- Job: carries the floating brake caliper of a manipulator's column swivel, and turns with the hub above the fixed brake disc.
- Datum: slew axis, with z = 0 at the hub's lower face, up positive. The steel hub is 315 mm in diameter and 25 mm thick.
- Two caliper pins, 17.9 mm in diameter, hang from z = 0 at x = 249, y = ±43 mm. Each has an M10 thread in its upper end.
- The caliper's top comes within 1 mm of z = 0.
- Braking puts 2.7 kN sideways on the caliper at x = 178, z = -32 mm, in either direction.
- A beam covers everything above z = 25 mm out to x = 166 mm.
- Indoors, dusty; 60 a year.

The pins need a stiff seat level with the hub's lower face, so a flat plate there does the job. I laser-cut it from 12 mm S355, which welds straight to the hub.

Its inner edge is cut to the hub's 157.5 mm radius, so the weld follows the rim. It is laid on top, before the beam goes on; any bead below is ground flush, since the caliper's top lies only 1 mm under the seam. The sides run parallel, 114 mm apart, and end in 14 mm radii round the pins. Two 11 mm holes pass M10 screws from above; their heads lie outside the beam.

The brake force acts 38 mm below the middle of the plate and twists it: 2.7 kN × 38 mm = 103 N m. Over 114 × 12 mm that is about 20 MPa of shear. The holes stay as cut: they leave the M10 screws 0.5 mm of play each way, and the caliper's own bores line the pins up before the screws are tightened. Paint goes on after welding.

The model, in CadQuery:

```python
"""Slew bracket."""

import math
import cadquery as cq

CLEAR = {5: 5.5, 6: 6.6, 8: 9, 10: 11, 12: 13.5, 16: 17.5}  # ISO 273, medium
HUB_D = 315
DISC = 400
CYLINDER_SIDE = 113.5  # ISO 21287
PAD_INSET = 22
SLIDE_EDGE = 14
BRACKET_T = 12
SIDES = (-1, 1)

pad_r = DISC / 2 - PAD_INSET
caliper_half = math.ceil(CYLINDER_SIDE / 2)
spots = [(pad_r + caliper_half + SLIDE_EDGE, side * (caliper_half - SLIDE_EDGE)) for side in SIDES]
length = pad_r + caliper_half + 2 * SLIDE_EDGE - HUB_D / 3

bracket = (
    cq.Workplane("XY")
    .box(length, 2 * caliper_half, BRACKET_T, centered=(False, True, False))
    .translate((HUB_D / 3, 0, 0))
    .edges("|Z and >X")
    .fillet(SLIDE_EDGE)
    .cut(cq.Workplane("XY").circle(HUB_D / 2).extrude(BRACKET_T))
    .cut(cq.Workplane("XY").pushPoints(spots).circle(CLEAR[10] / 2).extrude(BRACKET_T))
)

result = bracket
```
